- Drives a gripper's rod in a 16 mm bore. Air pushes from behind with 141 N at most; a spring returns it. Stroke 9.4 mm.
- Datum: the face the return spring bears on. The spring is 12 mm outside, of 0.8 mm wire, and must stay centred.
- A soft stop on the rod, 8.5 mm across, has its back 8 mm ahead of the datum. Another meets the piston 11.5 mm behind it.
- The rod is 5.97 mm across and ends 4 mm behind the datum, with an M3 thread in its end for an M3 × 8 cap screw. It carries an O-ring 8.5 to 10 mm from that end.
- To carry: a U-cup 16 × 10 × 2.55, a split guide band 16 × 14 × 2 and a split magnet ring 15.5 × 11.5 × 2.5.
- Yearly need: 3,000.

Three rings, a spring and a rod all have to share one axis, so this is a turned part: 6061-T6, with lands, grooves and socket cut in one chucking, then anodised.

The body is 15.6 mm across. The guide band stands out to 15.92 mm and keeps the metal off the bore. The magnet groove is nearest the spring, then the band, then the seal at the air end. Magnet and band get 0.2 mm of play along their grooves.

A 9.6 mm spigot, 8 mm long, fits inside the spring's 10.4 mm and reaches the front stop. It also makes room for a socket 12 mm deep, which guides the rod over twice its diameter and covers the O-ring. A ramp at the mouth leads that ring in. The M3 head sinks into a 6 mm recess, 4 mm deep, so the rear stop meets a flat crown. The screw clamps a 3.5 mm web and keeps 4.5 mm of thread in the rod.

The model, in FreeCAD:

```python
"""Piston. Spring seat at z = 0, spigot toward -z."""

import math
import FreeCAD as App
import Part
from FreeCAD import Vector

M3 = 3
CLEARANCE = {M3: 3.4}
LEAD_IN = 0.3
SEAL_RAMP = 30  # degrees from the axis, where an O-ring passes
BORE = 16
PISTON_D, PISTON_LENGTH = BORE - 0.4, 11.5
SPIGOT_D, SPIGOT_LENGTH, SOCKET_DEPTH, SOCKET_RAMP = 9.6, 8, 12, 0.4
MAGNET_BORE = 11.5
MAGNET_WIDTH = 2.5
MAGNET_AT = 1
BAND_WALL, BAND_WIDTH, BAND_AT, BAND_PLAY = 1, 2, 4.5, 0.08  # keeps the piston's metal off the bore
RING_PLAY = 0.2  # of magnet and guide band along their grooves
SEAL_GROOVE_D, SEAL_GROOVE_AT, SEAL_GROOVE_WIDTH = 10, 7.5, 3
HEAD_RECESS_D, HEAD_RECESS_DEPTH = 6, 4
ROD_SIZE = 6
RAMP_RUN = 1 / math.tan(math.radians(SEAL_RAMP))
BAND_D = BORE - BAND_PLAY
BAND_GROOVE_D = BAND_D - 2 * BAND_WALL
PISTON_GROOVES = {"magnet": (MAGNET_BORE, MAGNET_AT, MAGNET_WIDTH + RING_PLAY),
                  "guide band": (BAND_GROOVE_D, BAND_AT, BAND_WIDTH + RING_PLAY),
                  "seal": (SEAL_GROOVE_D, SEAL_GROOVE_AT, SEAL_GROOVE_WIDTH)}


def ring(outer, inner, at, width):
    """A flat ring."""
    base = Vector(0, 0, at)
    return Part.makeCylinder(outer / 2, width, base).cut(Part.makeCylinder(inner / 2, width, base))


def rims(shape, diameter, *heights):
    """The round edges of that diameter at those heights."""
    return [edge for edge in shape.Edges if isinstance(edge.Curve, Part.Circle)
            and math.isclose(2 * edge.Curve.Radius, diameter, abs_tol=1e-4)
            and any(math.isclose(edge.Curve.Center.z, z, abs_tol=1e-4) for z in heights)]


spigot_end = Vector(0, 0, -SPIGOT_LENGTH)

piston = Part.makeCylinder(PISTON_D / 2, PISTON_LENGTH)
piston = piston.fuse(Part.makeCylinder(SPIGOT_D / 2, SPIGOT_LENGTH, spigot_end)).removeSplitter()
for diameter, at, width in PISTON_GROOVES.values():
    piston = piston.cut(ring(BORE, diameter, at, width))
piston = piston.cut(Part.makeCylinder(CLEARANCE[M3] / 2, SPIGOT_LENGTH + PISTON_LENGTH, spigot_end))
piston = piston.cut(Part.makeCylinder(HEAD_RECESS_D / 2, HEAD_RECESS_DEPTH,
                                      Vector(0, 0, PISTON_LENGTH - HEAD_RECESS_DEPTH)))
piston = piston.cut(Part.makeCylinder(ROD_SIZE / 2, SOCKET_DEPTH, spigot_end))
piston = piston.cut(Part.makeCone(ROD_SIZE / 2 + SOCKET_RAMP, ROD_SIZE / 2, RAMP_RUN * SOCKET_RAMP, spigot_end))
piston = piston.removeSplitter()
piston = piston.makeChamfer(LEAD_IN, rims(piston, PISTON_D, 0, PISTON_LENGTH) + rims(piston, SPIGOT_D, -SPIGOT_LENGTH))

result = piston
Part.show(result)
```
